A home exerciser's arms rock on a zinc-plated steel axle of 15.875 mm, through up to 40 degrees once a stride, and we need the plain bearings that run on it dry for about two million strides in a heated room. Each one is pressed into the end of a steel tube, 25.4 mm outside, with a seat 22.5 mm across and 17 mm deep, and it must also keep the tube's end from rubbing on the part next to it, 2.4 mm away. When an arm is pulled sideways, the worst-placed bearing takes up to 2,400 N; there are six to a machine, so 120,000 a year.

Slow rocking without lubrication suits acetal, which slides well on plated steel and can be moulded to size in one shot.

The spigot is 22.6 mm across, a 0.1 mm press in its seat, and 16 mm long, so it never bottoms. Its last 1.5 mm narrows to start it straight. The spigot has no draft, or it would grip at one end only, and the mould therefore opens round it in two jaws. A flange 28 mm across and 2 mm thick covers the tube's end and takes the side rubbing, with 0.4 mm left over.

The bore is 16.08 mm, 0.2 mm over the axle, on a straight land 3 mm long in the middle. From there it opens by 0.2 mm toward each mouth, so two core pins can withdraw. Even if the land alone carried the load, the pressure would be 2,400 / (16 × 3) = 50 MPa, still below the 65 MPa or so at which acetal yields.

The model, in OpenSCAD:

```openscad
// Arm bushing.

$fn = 96;

SIDES = [-1, 1];
HUB_SEAT = [22.5, 17];
BUSHING_GRIP = 0.1;
BUSHING_PLAY = 0.2;
BUSHING_LAND = 3;
AXLE_D = 15.875;
SMALL_FLANGE = 2;
SMALL_FLANGE_D = 28;
LEAD_IN = 1.5;

// A straight land in the middle, where the mould's pins meet, and about three quarters of a degree of draft toward both mouths.
function running_bore(d, low, high) =
    let (r = (d + BUSHING_PLAY) / 2, middle = (low + high) / 2)
    [
        [r + 0.1, low],
        for (s = SIDES) [r, middle + s * BUSHING_LAND / 2],
        [r + 0.1, high]
    ];

seat = (HUB_SEAT[0] + BUSHING_GRIP) / 2;
length = HUB_SEAT[1] - 1;

rotate_extrude()
    polygon(concat(
        running_bore(AXLE_D, -length, SMALL_FLANGE),
        [
            [SMALL_FLANGE_D / 2, SMALL_FLANGE],
            [SMALL_FLANGE_D / 2, 0],
            [seat, 0],
            [seat, LEAD_IN - length],
            [seat - 0.4, -length]
        ]
    ));
```
